Inside a handcuff's lock, a sliding bar blocks the pawl so that the cuff can't tighten or open. Datum: middle of the hinge, x along it, y toward the ring. The bar slides 3 mm toward −x to set, in a gap 4.4 mm wide.

- Walls: back at y = 18.8, end at x = −18.8.
- Push pin: its head's face stands at x = 18.6, centred on y = 23, and drives the bar.
- Pawl heel: underside at y = 24.7, x = −12.5 to −8. Block it when set; released, let it drop to y = 21.8.
- Pawl beak: above x = −15 to −13, underside at y = 27.4. Stop it after a drop of 3 mm.
- Key: bit reaching 4 mm about (−17.5, 26.8) sends the bar back, and mustn't slip past afterwards.
- Spring: a fixed vee, 44-degree sides, 1 mm nose radius, lowest at (0, 22.5). It must hold both positions.

Knocks on the case mustn't shift the bar easily. 100,000 a year.

A knock moves a heavy bar more readily than a light one, so this is a spine only 2 mm wide with features standing on it where they are needed. It is 34.2 mm long and 4 mm thick.

The first lug, at the left end, rises to y = 24.3. The key pushes it, and after the return it still stands in the bit's path and ends the turn. It also stops the pawl's beak. The second lug moves 2 mm under the heel when set, with 0.4 mm between them; released, the heel drops between the two lugs. Both have 1 mm radii where they rise from the spine.

Two notches 3 mm apart, with 44-degree sides, fit the spring's vee. A pad at the right end meets the push pin.

So slender a spine can't be blanked cleanly at this thickness. The bar is pressed from steel powder, sintered, hardened and blackened.

The part in OpenSCAD (millimetres):

```openscad
// Lock bar. From the left: the lug that the key pushes and that ends the pawl's lift, the lug that blocks the pawl, two detent notches, the push pin's pad.

$fn = 96;

LOCK_T = 4;
PLAY = 0.2;
PUSH_HEAD_H = 1;
BACK_Y = 18.8;
WALL_LEFT = -18.8;
WALL_RIGHT = 19.6;
CAVITY_R = 0.6;
SEAT_Y = 28;
LOCK_EDGE = 0.3;
STROKE = 3;
END_PLAY = 0.2;
SPINE_Y = 20.9;
LUG_Y = 24.3;
LUG_X = -7;
LUG_W = 2.6;
KEY_LUG_W = 2.6;
PAD_W = 2;
LUG_ROOT_R = 1;
DETENT_X = 0;
DETENT_ANGLE = 44;
DETENT_LIP = 1.1;
STRIP_T = 0.4;
LOOP_R = 1.6;
VEE_R = 0.6;
VEE_L = 1.5;
LOOP_Y = SEAT_Y - LOOP_R - STRIP_T;
VEE_BEND_R = VEE_R + STRIP_T / 2;
VEE_DEPTH = 2 * VEE_BEND_R * (1 - cos(DETENT_ANGLE)) + VEE_L * sin(DETENT_ANGLE);
VEE_Y = LOOP_Y - LOOP_R - STRIP_T - VEE_DEPTH;

function unit(v) = v / norm(v);

// Arc of radius r that rounds the corner p between its neighbours a and b
function corner_arc(a, p, b, r) =
    let (
        u = unit(a - p),
        v = unit(b - p),
        w = unit(u + v),
        half_angle = acos(u * v) / 2,
        centre = p + w * r / sin(half_angle),
        middle = atan2(-w.y, -w.x),
        sweep = sign(cross(v, u)) * (180 - 2 * half_angle),
        steps = ceil($fn * abs(sweep) / 360)
    )
    [for (i = [0:steps])
        let (angle = middle + sweep * (i / steps - 0.5))
        centre + r * [cos(angle), sin(angle)]];

// Polygon from points [x, y, corner radius]
module rounded_polygon(points) {
    n = len(points);
    xy = [for (p = points) [p.x, p.y]];
    polygon([for (i = [0:n - 1])
        each corner_arc(xy[(i + n - 1) % n], xy[i], xy[(i + 1) % n], points[i].z)]);
}

function bar_outline() =
    let (
        left = WALL_LEFT + STROKE,
        right = WALL_RIGHT - PUSH_HEAD_H - END_PLAY,
        back = BACK_Y + PLAY / 4,
        back_r = CAVITY_R + PLAY,
        notch_y = VEE_Y - (VEE_R + STRIP_T) * (1 / cos(DETENT_ANGLE) - 1),
        crest_y = notch_y + STROKE / 2 * tan(DETENT_ANGLE),
        lip_y = notch_y + DETENT_LIP * tan(DETENT_ANGLE),
        half = [
            [STROKE / 2, notch_y, LOCK_EDGE],
            [STROKE / 2 + DETENT_LIP, lip_y, LOCK_EDGE],
            [STROKE / 2 + 2 * DETENT_LIP, SPINE_Y, LUG_ROOT_R]
        ],
        detent = [
            for (p = [
                for (i = [2:-1:0]) half[i],
                [0, crest_y, LOCK_EDGE],
                for (p = half) [-p.x, p.y, p.z]
            ]) [DETENT_X + STROKE / 2 + p.x, p.y, p.z]
        ]
    )
    [
        [left, back, back_r],
        [right, back, back_r],
        [right, LUG_Y, LOCK_EDGE],
        [right - PAD_W, LUG_Y, LOCK_EDGE],
        [right - PAD_W, SPINE_Y, LUG_ROOT_R],
        each detent,
        [LUG_X + LUG_W, SPINE_Y, LUG_ROOT_R],
        [LUG_X + LUG_W, LUG_Y, LOCK_EDGE],
        [LUG_X, LUG_Y, LOCK_EDGE],
        [LUG_X, SPINE_Y, LUG_ROOT_R],
        [left + KEY_LUG_W, SPINE_Y, LUG_ROOT_R],
        [left + KEY_LUG_W, LUG_Y, LOCK_EDGE],
        [left, LUG_Y, LOCK_EDGE]
    ];

module bar() {
    linear_extrude(height = LOCK_T, center = true)
        rounded_polygon(bar_outline());
}

bar();
```
